- Joins a steel milk pitcher to a robot's tool, so that staff can take the pitcher off by hand and wash it, bracket and all.
- Datum: the tool's axis; z from its flange face.
- Socket in the tool: a slot 17 x 6.2 mm with round ends, its floor at z 29, its mouth at z 47.
- An M4 thumb screw enters along the slot's length at z 35 and presses toward the far end.
- Pitcher: stainless steel 304, neck 78 mm across. Its axis crosses the tool's axis at z 88, square to the slot's length.
- Load: pitcher 0.18 kg and milk 0.55 kg, tilted and swung. No play is allowed, as it would show in the pour.
- Milk, hot water, detergent.
- 100 a year.

The slot is 6.2 mm wide, so a 6 mm sheet fits it as it comes. I laser-cut the whole bracket from 304, which stands washing and can be silver-soldered to the pitcher.

A tongue 12 mm wide stands on the socket's floor. The thumb screw pushes its two front corners into the slot's round end, where they wedge and centre themselves, so the 0.2 mm of clearance doesn't become play. The screw's tip lies in a notch 4.6 mm wide and 2.5 mm deep, which keeps the pitcher in if the screw works a little loose.

The head is 30 mm wide, with an arc of 39.1 mm radius. That leaves 0.1 mm for solder round the neck.

The load is 0.73 x 9.81 = 7.2 N. At the socket's mouth, 41 mm away, it bends the 12 x 6 mm tongue with 295 N mm, or 4 MPa.

The model, in build123d:

```python
"""Pitcher bracket. Its tongue plugs into the tool's socket, where a thumb screw in its notch holds it: the pitcher comes off by hand for washing.
Drawn flat: x runs along the slot, away from the thumb screw; y is the height over the tool's flange face; z = 0 is the middle of the sheet."""

import math
from build123d import *

SEAM = 0.5  # between the socket's mouth and the head
CONE_L = 47
SLOT_W = 6.2
SLOT_Z = 29
FINGER_T = 6
PITCHER_Z = 88
PITCHER_NECK = 39
SOCKET_L = 17
TONGUE_W = 12
NOTCH_W = 4.6
NOTCH_DEEP = 2.5
THUMB_Z = 35
TONGUE_X = (SOCKET_L - SLOT_W) / 2 + math.sqrt(SLOT_W ** 2 - FINGER_T ** 2) / 2  # where the tongue's corners seat in the socket's round end


def outline(points, plane=Plane.XY):
    """A sketch from corners; a third number at a corner is its radius."""
    face = Face(Wire.make_polygon([p[:2] for p in points]))
    for x, y, r in (p for p in points if len(p) > 2):
        face = face.fillet_2d(r, [face.vertices().sort_by_distance((x, y, 0))[0]])
    return plane * (face if face.normal_at().Z > 0 else -face)


back, top = TONGUE_X - TONGUE_W, CONE_L + SEAM
notch = [(back, THUMB_Z + NOTCH_W / 2), (back + NOTCH_DEEP, THUMB_Z + NOTCH_W / 2), (back + NOTCH_DEEP, THUMB_Z - NOTCH_W / 2), (back, THUMB_Z - NOTCH_W / 2)]
with BuildPart() as part:
    with BuildSketch(Plane.XY.offset(-FINGER_T / 2)):
        add(outline([(back, SLOT_Z, 1.5), (TONGUE_X, SLOT_Z, 1.5), (TONGUE_X, top), (15, top, 1.5), (15, PITCHER_Z), (-15, PITCHER_Z), (-15, top, 1.5), (back, top), *notch]))
        with Locations((0, PITCHER_Z)):
            Circle(PITCHER_NECK + 0.1, mode=Mode.SUBTRACT)
    extrude(amount=FINGER_T)

result = part.part
```
